A transport robot's battery slides out through its flank, and a door closes that opening. Measure rearward from the front edge of the side wall, and upward from the floor.

- The opening runs from 50 mm to the rear edge at 228 mm, and from 490 to 1,081 mm high.
- The wall has M6 threads at 20 mm (290, 680 and 1,060 high) and at 203 mm (290 and 1,098 high).
- The skirt ends below at 238 mm. A trim strip above has its lower edge at 1,070 mm in front, rising straight to a corner at 58 mm, 1,111 mm high, and on to 1,121 mm at the rear. That corner is rounded to a radius of 80 mm.
- A bought flush pull, with a body of 120 × 90 mm, must sit over the opening, above the battery's middle.
- A fan draws air in here: give it at least 1,000 mm².
- One person takes the door off. Build 200 a year, for dry halls.

A flat sheet is enough, since the door carries nothing but itself. In 1.5 mm S235 it weighs about 2.2 kg, light enough for one hand on the pull. It is laser cut and powder coated, with no bends.

The outline follows its neighbours: 2 mm above the skirt, and 1.5 mm below the trim strip along the same rising curve. Five 6.6 mm holes match the wall's threads.

The pull's cutout is centred 128 mm back and 1,015 mm high, where the opening behind leaves room for its body. Below it are six slots of 36 × 6 mm in two rows. Together they pass about 1,250 mm² of air.

The part in FreeCAD (millimetres):

```python
"""Battery door, with its inner face on z = 0.

Its x runs rearward from 2 mm ahead of the side wall's front edge, so it reads 2 mm more than the brief; its y is the height over the floor.
"""

import math
import FreeCAD as App
import Part
from FreeCAD import Vector

T15 = 1.52
CLEAR = {3: 3.4, 4: 4.5, 5: 5.5, 6: 6.6, 8: 9, 10: 11, 12: 13}
BACK_Y = 230
WALL_Y = 2
PANEL_SCREWS = [(22, 290), (22, 680), (22, 1060), (205, 290), (205, 1098)]
COVER_Z = 240
SHOULDER_Z = 1065
BAND_Z = 1131
PULL_AT, PULL_SIZE, DOOR_VENTS = (130, 1015), (120, 90), [(130 + 44 * k, z) for k in (-1, 0, 1) for z in (888, 902)]


def outline(*corners):
    """A polygon of (x, y), or (x, y, radius) for a round corner."""
    points = [Vector(c[0], c[1], 0) for c in corners]
    starts, ends, arcs = [], [], []
    for k, (corner, point) in enumerate(zip(corners, points)):
        r = corner[2] if len(corner) == 3 else 0
        if not r:
            starts.append(point)
            ends.append(point)
            arcs.append(None)
            continue
        back = (points[k - 1] - point).normalize()
        ahead = (points[(k + 1) % len(points)] - point).normalize()
        half = back.getAngle(ahead) / 2
        start = point + back * (r / math.tan(half))
        end = point + ahead * (r / math.tan(half))
        middle = point + (back + ahead).normalize() * (r / math.sin(half) - r)
        starts.append(start)
        ends.append(end)
        arcs.append(Part.Arc(start, middle, end).toShape())
    edges = []
    for k, arc in enumerate(arcs):
        edges.append(Part.LineSegment(ends[k - 1], starts[k]).toShape())
        if arc:
            edges.append(arc)
    return Part.Face(Part.Wire(edges))


def rect(x0, x1, y0, y1, r=0):
    return outline((x0, y0, r), (x1, y0, r), (x1, y1, r), (x0, y1, r))


def centred(w, h, r=0, x=0, y=0):
    return rect(x - w / 2, x + w / 2, y - h / 2, y + h / 2, r)


def slot(x0, x1, y, r):
    """A slot along x, with its end centres at x0 and x1."""
    return Part.Face(Part.Wire([
        Part.LineSegment(Vector(x0, y - r, 0), Vector(x1, y - r, 0)).toShape(),
        Part.Arc(Vector(x1, y - r, 0), Vector(x1 + r, y, 0), Vector(x1, y + r, 0)).toShape(),
        Part.LineSegment(Vector(x1, y + r, 0), Vector(x0, y + r, 0)).toShape(),
        Part.Arc(Vector(x0, y + r, 0), Vector(x0 - r, y, 0), Vector(x0, y - r, 0)).toShape(),
    ]))


def pad(face, z0, z1):
    """Extrudes a face between two heights."""
    return face.translated(Vector(0, 0, z0)).extrude(Vector(0, 0, z1 - z0))


def band_edge(drop):
    return [(WALL_Y + 0.5, SHOULDER_Z + 5 - drop), (60, BAND_Z - 20 - drop, 80), (BACK_Y - 1, BAND_Z - 10 - drop)]


def side_panel_outline():
    return outline((WALL_Y + 0.5, COVER_Z, 2), (BACK_Y - 1, COVER_Z, 2), *reversed(band_edge(1.5)))


door = pad(side_panel_outline(), 0, T15)

cuts = [pad(centred(*PULL_SIZE, 6, *PULL_AT), -0.5, T15 + 0.5)]
for y, z in DOOR_VENTS:
    cuts.append(pad(slot(y - 15, y + 15, z, 3), -0.5, T15 + 0.5))
for x, y in PANEL_SCREWS:
    cuts.append(Part.makeCylinder(CLEAR[6] / 2, T15 + 1, Vector(x, y, -0.5)))

result = door.cut(cuts)
Part.show(result)
```
